Background: a gear wheel on the output shaft of a drum motor's reducer, splashing in the oil at the bottom of the drum. Distances run along the shaft from its 22 mm shoulder.

Requirements:
- Mesh with a pinion of 15 teeth, module 1, 20 degrees, profile shift 0.5, at 33.4 mm centres. Its teeth reach from 0.5 mm beyond the shoulder to 27 mm on the wheel's side.
- Reduce by about 3.3 to 1.
- Sit on a 20.02 mm shaft seat, 25 mm long, with a 6 x 6 x 18 key standing 2.5 mm out of the shaft. A 1.2 mm circlip will hold the free face.
- Clear another wheel 27 mm from the shoulder, and the drum's bore, 27.5 mm from this shaft's axis.
- Stop the shaft's end play with the face at the shoulder: a fixed thrust washer, 22.1 mm inside and 36 mm outside, lies round the 22 mm journal, 0.5 mm from that face.
- Carry 30 N m in either direction, and about 120 N m in a jam.
- 1,000 wheels a year.

Fifty teeth give 3.33 to 1. With both gears shifted by 0.5 they run at 33.4 mm centres. The tips are cut short to 52.8 mm across, which leaves 1.1 mm to the drum's bore.

The tooth force is 30 N m / 25 mm = 1,200 N. I use 22 mm of width to spread it. With its circlip's groove the wheel then takes 23.3 mm of the 25 mm seat and stays clear of its neighbour. The pinion's teeth overlap it on both sides, so small end movements hardly shorten the contact.

The wheel is a plain disc, so its face is flat where it runs on the thrust washer. Thinning the web would save a little mass but add turning time. It is turned, broached for the key, hobbed and case-hardened to 0.3 mm; 16MnCr5 gives hard flanks over a tough core. The 20 mm bore is ground last, because hardening moves it and it has to press on by 0.02 mm. The key sees 3 kN on 12 × 2.5 mm, or 100 MPa, and 400 MPa in a jam if the press carries nothing.

CAD program (CadQuery, mm):

```python
"""Second wheel."""

from math import acos, cos, degrees, pi, radians, sin, tan
import cadquery as cq

EDGE = 0.5
SECOND_KEY = (6, 6, 18, 3.5, 2.8)
SECOND_TEETH = (1, 50, 0.5)
PRESSURE_ANGLE, ADDENDUM, BACKLASH = 20, 0.9, 0.06  # short tips keep a land over 0.4 modules; each gear's share of backlash
SECOND_W = 22
SECOND_BORE = 20


def polar(r, angle):
    return r * cos(radians(angle)), r * sin(radians(angle))


def pitch_r(teeth):
    return teeth[0] * teeth[1] / 2


def tip_d(teeth):
    return round(2 * (pitch_r(teeth) + teeth[0] * (ADDENDUM + teeth[2])), 1)


def keyway(key, d, length):
    return cq.Workplane("XY").box(d / 2 + key[4], key[0], length, centered=(False, True, False))


def flank(teeth):
    """Radius and half angle along an involute tooth, from its root outward."""
    module, count, shift = teeth
    alpha, r = radians(PRESSURE_ANGLE), pitch_r(teeth)
    base, root, top = r * cos(alpha), r + (shift - 1.25) * module, r + (shift + 1) * module
    thickness = 2 * r / count * (pi / 2 + 2 * shift * tan(alpha)) - BACKLASH
    start = max(base, root + 0.2 * module)
    radii = [start + (top - start) * (i / 5) ** 1.5 for i in range(6)]
    points = [(x, degrees(thickness / 2 / r + tan(alpha) - alpha - tan(acos(base / x)) + acos(base / x))) for x in radii]
    return [(root, points[0][1] + degrees(0.6 * (start - root) / root)), *points]


def toothed(teeth, width):
    """A toothed bar, a little over the tip diameter. A tooth lies on +x."""
    side, step = flank(teeth), 360 / teeth[1]
    r, a = side[1]
    profile = cq.Workplane("XY").moveTo(*polar(r, -a))
    for i in range(teeth[1]):
        rise, fall = ([polar(r, i * step + way * a) for r, a in side] for way in (-1, 1))
        profile = (
            profile.spline(rise[2:], includeCurrent=True)
            .lineTo(*fall[-1])
            .spline(fall[-2:0:-1], includeCurrent=True)
            .lineTo(*fall[0])
        )
        for r, a in side[:2]:
            profile = profile.lineTo(*polar(r, (i + 1) * step - a))
    return profile.close().extrude(width)


wheel = (
    cq.Workplane("XY")
    .circle(tip_d(SECOND_TEETH) / 2)
    .extrude(SECOND_W)
    .edges("%CIRCLE")
    .chamfer(EDGE)
    .faces(">Z")
    .workplane()
    .hole(SECOND_BORE)
    .edges(cq.selectors.RadiusNthSelector(0))
    .chamfer(0.3)
    .cut(keyway(SECOND_KEY, SECOND_BORE, SECOND_W))
    .intersect(toothed(SECOND_TEETH, SECOND_W))
)

result = wheel
```
